This shaft guides the rotor of a flooded boat motor. The propeller is screwed to the rotor's bell, so drive torque doesn't pass through the shaft; reverse thrust and side loads do.

Datum: z forward along the axis.

- Two polymer bushes, 6 mm bore, at z = -20 to -14 and 6 to 12, with the 1 mm flanges on their outer ends, lubricated by the water.
- The bell's 6 mm bore lies at z = -26 to -20.2, with an M3 set screw at z = -23.5.
- A thrust collar with a 6 mm bore lies at z = 12.2 to 19.2, with an M3 set screw at z = 15.7, on the same side.
- Thrust is up to 54 N either way. At worst it all acts on one blade's tip, 46 mm out.
- 3,000 rpm, fresh water with sand.
- The collar must slide on from the front, and come off again for service.
- 200 a year.

The 6 mm bores set the size, and thrust on one blade tip is the load to check: 54 N × 46 mm = 2.5 N m of bending. On a 6 mm shaft that is about 120 MPa, and about 135 MPa where a flat is cut. 316 stainless yields at 205 and needs no coating in the water.

The shaft is turned to 5.96 mm, which leaves 0.04 mm for the water film in the bushes. One plain diameter serves bell, bushes and collar, so there are no shoulders; collar and bell set the end play instead.

It is 46 mm long and ends 0.8 mm beyond the collar, with a 0.5 mm chamfer that leads the collar on.

Two flats, 0.5 mm deep, are milled under the set screws. The screws can't slip round on them, and their burrs stay below the running surface, so the collar still slides off. The collar's flat is 6 mm long; the bell's runs out at the end.

The part in build123d (millimetres):

```python
"""Thruster shaft."""

from build123d import *

UP = (0, 0, 1)
FORE = (1, 0, 0)
STANDING = (Align.CENTER, Align.CENTER, Align.MIN)
WEB_Z = (7, 11)
BUSH_FLANGE = 1
ROTOR_Z = (-26, -2)
ROTOR_END = 5
END_PLAY = 0.2
SHAFT_D = 6
SHAFT_PLAY = 0.04
SHAFT_END_Z = 20
FLAT_DEEP = 0.5
FLAT_L = 6
COLLAR_L = 7
COLLAR_Z = WEB_Z[1] + BUSH_FLANGE + END_PLAY
SET_SCREWS_Z = ROTOR_SET_Z, COLLAR_SET_Z = (ROTOR_Z[0] + ROTOR_END / 2, COLLAR_Z + COLLAR_L / 2)


def at(origin, z_dir=UP, x_dir=None):
    """A place whose z points along z_dir."""
    return Plane(origin=origin, x_dir=x_dir, z_dir=z_dir).location


SHAFT_CHAMFER = 0.5
FLAT_X = (SHAFT_D - SHAFT_PLAY) / 2 - FLAT_DEEP

with BuildPart() as shaft:
    with Locations((0, 0, ROTOR_Z[0])):
        Cylinder((SHAFT_D - SHAFT_PLAY) / 2, SHAFT_END_Z - ROTOR_Z[0], align=STANDING)
    chamfer(shaft.edges().group_by(Axis.Z)[-1], SHAFT_CHAMFER)
    with Locations(*[at((FLAT_X, 0, z), FORE) for z in SET_SCREWS_Z]):
        Box(FLAT_L, FLAT_L, SHAFT_D, align=STANDING, mode=Mode.SUBTRACT)

result = shaft.part
```
